An inspection camera of about 0.18 kg, plugs included, stands upright on the viewing tube of a laser welding head. The tube ends in a sleeve, 40 mm outside, with a 30 mm bore 12 mm deep. An M3 screw enters the sleeve radially, 5 mm below its end.

The camera has a C-mount thread, 1 inch by 32 to the inch and 6 mm deep, with a flat face round it. This part joins the two. The fitter must be able to turn the camera until its picture is square to the table, and then lock it. The light path has to stay open to at least 18 mm. The head moves up and down at 50 mm/s, and we build 200 heads a year.

Turning the camera and then locking it calls for a plain round plug in the sleeve. I make it 29.96 mm in diameter, so it turns freely but hardly tilts, and 11 mm long, so it doesn't reach the bottom of the 12 mm bore. The M3 screw presses near the middle of that length.

A 33 mm collar, 6 mm high, stops on the sleeve's end and gives the camera's face a flat seat. Above it comes the C-mount thread, 3 mm long, with a 1.5 mm undercut of 24 mm diameter, so that the camera screws down fully onto the collar. Together they are 4.5 mm high and fit the 6 mm thread.

The through-bore is 20 mm, which leaves 2 mm of wall at the undercut, enough for so light a camera. All of it is round, so it is turned from 6061 bar, with plug, collar and thread on one axis.

The part in build123d (millimetres):

```python
"""Camera seat."""

import math
from build123d import *

def polar(r, angle):
    return r * math.cos(math.radians(angle)), r * math.sin(math.radians(angle))


LEAD_IN = 0.5
TUBE_THREAD = 36
TUBE_PITCH = 1.5
RING_THREAD = 31
LENS_D, LENS_BORE, APERTURE = 30, 30.2, 25
SPIGOT_L, LENS_T, LENS_GAP, RING_T = 9, 5, 3, 5
COLLIMATOR_D, COLLIMATOR_L, COLLAR_L, SOCKET_L, FERRULE_D, FERRULE_L = 48, 161, 25, 24, 15, 50
COLLIMATING_F = 100
PLUG_THREAD, PLUG_NECK, PLUG_THREAD_L = 22, (20, 7), 6
CONTACT_RING, CONTACT_Z = (19.96, 15.6, 3), 4
BARREL_D, BARREL_L, CAP_L, LEVER_D, LEVER_L = 56, 51, 8, 7.938, 42
CAMERA_TUBE_L, SLEEVE_L, SEAT_L, C_MOUNT = 68, 32, 6, 25.4


def rods(feet, way, d, length, mode=Mode.ADD):
    with Locations(*[Plane(foot, z_dir=way) for foot in feet]):
        Cylinder(d / 2, length, align=(Align.CENTER, Align.CENTER, Align.MIN), mode=mode)


def holes(mouths, way, d, depth):
    rods(mouths, way, d, depth, Mode.SUBTRACT)


def outline(points, radii=()):
    """A polygon; radii are (corner, radius)."""
    with BuildSketch() as sketch:
        with BuildLine():
            Polyline(*points, close=True)
        make_face()
        for corner, radius in radii:
            fillet(sketch.vertices().sort_by_distance((*corner, 0))[0], radius)
    return sketch.sketch


def shaft(z, *steps, edge=LEAD_IN):
    """An outer profile as (diameter, z) from steps of (diameter, length); ends and shoulders are chamfered."""
    points, sizes = [], [0, *[d for d, _ in steps], 0]
    for before, (d, length), after in zip(sizes, steps, sizes[2:]):
        points += [(d - 2 * edge, z), (d, z + edge)] if d - before >= 2 else [(d, z)]
        z += length
        points += [(d, z - edge), (d - 2 * edge, z)] if d - after >= 2 else [(d, z)]
    return points


def bore(z, *steps, edge=LEAD_IN):
    """An inner profile from steps of (diameter, length), with a lead-in at both mouths."""
    points = []
    for d, length in steps:
        points += [(d, z), (d, z + length)]
        z += length
    (d0, z0), (d1, z1) = points[0], points[-1]
    return [(d0 + 2 * edge, z0), (d0, z0 + edge), *points[1:-1], (d1, z1 - edge), (d1 + 2 * edge, z1)]


def turned(outer, inner=None, plane=Plane.XY, mode=Mode.ADD):
    """Revolves profiles of (diameter, z) about the plane's normal."""
    inner = inner or [(0, outer[0][1]), (0, outer[-1][1])]
    points = [(d / 2, z) for d, z in (*outer, *inner[::-1])]
    section = outline([p for p, q in zip(points, points[1:] + points[:1]) if p != q])
    revolve(plane.location * (Plane.XZ * section), Axis(plane.origin, plane.z_dir), mode=mode)


LENS_ROOM, SOCKET_DEPTH, WINDOW_T, WINDOW_Z = 12, 11.5, 2, 1
SPIGOT = (TUBE_THREAD, SPIGOT_L - 3), (TUBE_THREAD - 1.9, 3)
PAIR_MIDDLE, FIBRE_TIP = LENS_T + LENS_GAP / 2, COLLIMATOR_L + COLLAR_L + SOCKET_L - FERRULE_L
LENS_SEATS = {"collimator tube": FIBRE_TIP - COLLIMATING_F + PAIR_MIDDLE, "focus barrel": 19, "camera tube": 19}
COLLAR_BORE, BARREL_NECK = 30.4, (46, 6, 15)
TUBE_SOCKET = (TUBE_THREAD - TUBE_PITCH, 3), (TUBE_THREAD, SOCKET_DEPTH)
DOVETAIL = [(30, -10), (26, -2.5), (26, 0)]
PLUG_THREAD_Z = SOCKET_L - PLUG_NECK[1] - PLUG_THREAD_L - 1.5, SOCKET_L - PLUG_NECK[1]
PLUG_SOCKET = (20, CONTACT_RING[2]), (PLUG_THREAD - 1, PLUG_THREAD_Z[0] - CONTACT_Z - CONTACT_RING[2]), (PLUG_THREAD, PLUG_THREAD_L + 1.5), (PLUG_THREAD + 0.4, PLUG_NECK[1])


def cell_bore(name, clear_to, *steps):
    """A tube's bore: the ring's thread, the lenses' seat, the clear aperture up to a height, and what follows."""
    seat_z = LENS_SEATS[name]
    return bore(-SPIGOT_L, (RING_THREAD, SPIGOT_L + seat_z - LENS_ROOM), (LENS_BORE, LENS_ROOM), (APERTURE, clear_to - seat_z), *steps)


PROFILES = {
    "collimator tube": (shaft(-SPIGOT_L, *SPIGOT, (COLLIMATOR_D, COLLIMATOR_L), *SPIGOT[::-1], edge=0.7), cell_bore("collimator tube", COLLIMATOR_L + SPIGOT_L)),
    "fibre collar": (shaft(0, (COLLIMATOR_D, COLLAR_L), edge=0.7), bore(0, *TUBE_SOCKET[::-1], (COLLAR_BORE, COLLAR_L - SOCKET_DEPTH - 3))),
    "fibre socket": ([(28, -12), (30, -11), *DOVETAIL, *shaft(0, (40, SOCKET_L), edge=1)], bore(-12, (FERRULE_D, 12 + CONTACT_Z), *PLUG_SOCKET)),
    "contact ring": (shaft(0, (CONTACT_RING[0], CONTACT_RING[2]), edge=0.2), bore(0, CONTACT_RING[1:], edge=0.2)),
    "focus barrel": (shaft(-SPIGOT_L, *SPIGOT, (BARREL_D + 4, BARREL_NECK[1]), (BARREL_D, BARREL_L - BARREL_NECK[1]), edge=0.7), cell_bore("focus barrel", BARREL_L - SOCKET_DEPTH - 3, *TUBE_SOCKET)),
    "window cap": (shaft(-SPIGOT_L, *SPIGOT, (44, CAP_L), edge=0.7), bore(-SPIGOT_L, (APERTURE, SPIGOT_L + WINDOW_Z - 1.2), (29.2, 1.2), (LENS_BORE, WINDOW_T), (RING_THREAD, RING_T))),
    "camera tube": (shaft(-SPIGOT_L, *SPIGOT, (46, 33), (42, CAMERA_TUBE_L - 33), edge=0.7), cell_bore("camera tube", CAMERA_TUBE_L - 30, (32, 30))),
    "camera sleeve": (shaft(-28, (31.96, 28), (44, 19), (40, SLEEVE_L - 19)), bore(-28, (APERTURE, 28 + SLEEVE_L - 12), (30, 12))),
    "camera seat": (shaft(-11, (29.96, 11), (33, SEAT_L), (C_MOUNT - 1.4, 1.5), (C_MOUNT, 3)), bore(-11, (20, 15.5 + SEAT_L), edge=0.3)),  # C mount, 1 inch x 32
    "lens ring": (shaft(0, (RING_THREAD, RING_T)), bore(0, (APERTURE + 1, RING_T), edge=0.3)),
    "lens spacer": (shaft(0, (LENS_D, LENS_GAP), edge=0.3), bore(0, (APERTURE + 1, LENS_GAP), edge=0.3)),
    "barrel lever": (shaft(-10, (6, 8.5), (4.7, 1.5), (LEVER_D, LEVER_L), edge=0.4), None),
}


def radial(d, angle, z):
    """A mouth on the diameter d, and the way in."""
    return Vector(*polar(d / 2, angle), z), Vector(*polar(-1, angle))


def tube_piece(name, *cross_holes):
    """A turned piece with holes of (outer diameter, angle, z, size), tapped through one wall."""
    with BuildPart() as part:
        turned(*PROFILES[name])
        for outer, angle, z, d in cross_holes:
            mouth, way = radial(outer, angle, z)
            holes([mouth], way, d, outer / 2)
    return part.part


result = tube_piece('camera seat')
```
